A gripper's jaws ride on steel sliders in a channel, on rollers held in thin plastic cages. The cages creep, and something at each end of each slider must keep them from wandering out. That is this part: 4,000 a year.

Take the middle of the slider end's back edge as datum. The end face is 15 mm wide and 9 mm high, with M2 threads 4.2 mm up and 4 mm to each side. The channel is 17 mm wide and its floor lies 1 mm behind the slider. The 0.8 mm thick cages run in the 1 mm gaps beside the slider, centred 2.3 mm up. There the channel's walls have 90° grooves, 3.2 mm wide at the mouth. A jaw overhangs the end face from 9 mm up.

With the jaws shut, two sliders come within 2.8 mm of each other, and both carry this part. It only feels a creeping cage; the air is dry.

Two of these share 2.8 mm, so each must stay under 1.4 mm, screw heads included. I take 1.2 mm DC01 sheet, which leaves 0.4 mm between them. A countersunk M2 head is also 1.2 mm high, so it lies flush in a countersink 4.4 mm across.

The outline is 15 × 8.4 mm, and stays 0.4 mm below the overhanging jaw. On each side a round tab of 1.3 mm radius stands out, centred 2.3 mm up, level with the cage. It crosses the whole 1 mm gap and reaches 0.3 mm into the wall's groove, so a cage can't slip past. At the wall the tab is only about 1.7 mm wide in a 3.2 mm groove, and so runs free.

All of this is one flat profile, which suits laser cutting at 4,000 a year without a die. The countersinks follow in a jig; the pieces are then tumbled and blackened.

The model, in build123d:

```python
"""End stop. The middle of the slider end's back edge is at x = -5, y = 0, and up is -x; z = 0 lies on the slider's end face."""

from build123d import *

SUNK_HEAD = {2: (3.8, 1.2), 2.5: (4.7, 1.5), 3: (5.5, 1.65)}  # ISO 7046: head, height
COUNTERSINK = {2: (4.4, 2.6), 2.5: (4.8, 2.8), 3: (6.3, 3.6)}
SLIDER_W = 15
ROW_Y = -7.3
STOP_T, STOP_BACK, STOP_FRONT, STOP_R, STOP_TAB = 1.2, -5.2, -13.6, 1, 1.3
STOP_SCREWS = [(-9.2, -4), (-9.2, 4)]
Z = Vector(0, 0, 1)


def on_z(z, spots):
    return [(x, y, z) for x, y in spots]


def facing(point, way):
    """The place whose +z points that way."""
    return Plane(origin=point, z_dir=way).location


def turned(*profile):
    """A solid of revolution about z, from (radius, z) corners."""
    with BuildPart() as part:
        with BuildSketch(Plane.XZ):
            Polygon(*profile, align=None)
        revolve(axis=Axis.Z)
    return part.part


def holes(points, way, *steps):
    """Cuts a hole at each point of a face that looks that way; steps are (diameter, depth) corners."""
    corners = [(0, 0), *((d / 2, -deep) for d, deep in steps)]
    cutter = turned(*corners, *([(0, corners[-1][1])] if corners[-1][0] else []))
    with Locations(*[facing(p, way) for p in points]):
        add(cutter, mode=Mode.SUBTRACT)


def cone_depth(d, across):
    """How far under the top of a countersunk head its 90 degree cone has that diameter."""
    return round(SUNK_HEAD[d][1] - (across - d) / 2, 3)


def countersunk(d, deep):
    mouth, hole = COUNTERSINK[d]
    rim = cone_depth(d, mouth)
    return (mouth, 0), *([(mouth, rim)] if rim else []), (hole, cone_depth(d, hole)), (hole, deep)


def span(u0, u1, height, r=0):
    """Adds to the sketch a rectangle from u0 to u1, centred in height."""
    with Locations(((u0 + u1) / 2, 0)):
        RectangleRounded(abs(u1 - u0), height, r) if r else Rectangle(abs(u1 - u0), height)


def stop_outline():
    """Two tabs reach into the grooves of the channel's walls and keep the cages in."""
    with BuildSketch() as s:
        span(STOP_FRONT, STOP_BACK, SLIDER_W)
        fillet(s.vertices().group_by(Axis.X)[0], STOP_R)
        with Locations((ROW_Y, -SLIDER_W / 2), (ROW_Y, SLIDER_W / 2)):
            Circle(STOP_TAB)
    return s.sketch


with BuildPart() as stop:
    extrude(stop_outline(), STOP_T)
    holes(on_z(STOP_T, STOP_SCREWS), Z, *countersunk(2, STOP_T))

result = stop.part
```
